- The face that a docking station's sprung contact presses on when a patrol robot backs in to charge.
- It sits in a pocket of a nylon block on the robot's tail: 16.4 × 24.4 mm, 2 mm corner radii, 1 mm deep. The second pole's pocket is 34 mm away, centre to centre, along the 16.4 mm side.
- A 2.5 mm² lead arrives from behind through a 6.5 mm hole in the middle of the pocket.
- It carries up to 10 A at 30 V, for hours.
- It must stand proud of the block, so that the dock touches metal first.
- Rain, dust and rubbing at every docking.
- 120 a year, two to a robot.

A plain plate does this job: 16 × 24 mm with 2 mm corners, which drops into its pocket with 0.2 mm of play all round for the glue.

It is copper, because the lead can be soldered straight to the flat back and 10 A hardly warms it. Even across the narrow way the section is 16 × 2 = 32 mm², or 0.3 A/mm². Bare copper would tarnish in the rain and the contact would get worse, so it is nickel-plated.

At 2 mm thick it fills the 1 mm pocket and stands 1 mm proud. There is no screw in the face for the dock's contact to catch on, and the two poles stay 18 mm apart.

The blanks are laser-cut and tumbled before plating, which takes the burr off the edges that the dock rubs over.

The part in FreeCAD (millimetres):

```python
"""Charge contact."""

import FreeCAD as App
import Part
from FreeCAD import Vector

SHEET = 2
CONTACT_SIZE = (16, 24)

width, length = CONTACT_SIZE
contact = Part.makeBox(width, length, SHEET, Vector(-width / 2, -length / 2, 0))
corners = [
    e for e in contact.Edges
    if e.BoundBox.ZLength > SHEET / 2
]
contact = contact.makeFillet(2, corners)

result = contact
Part.show(result)
```
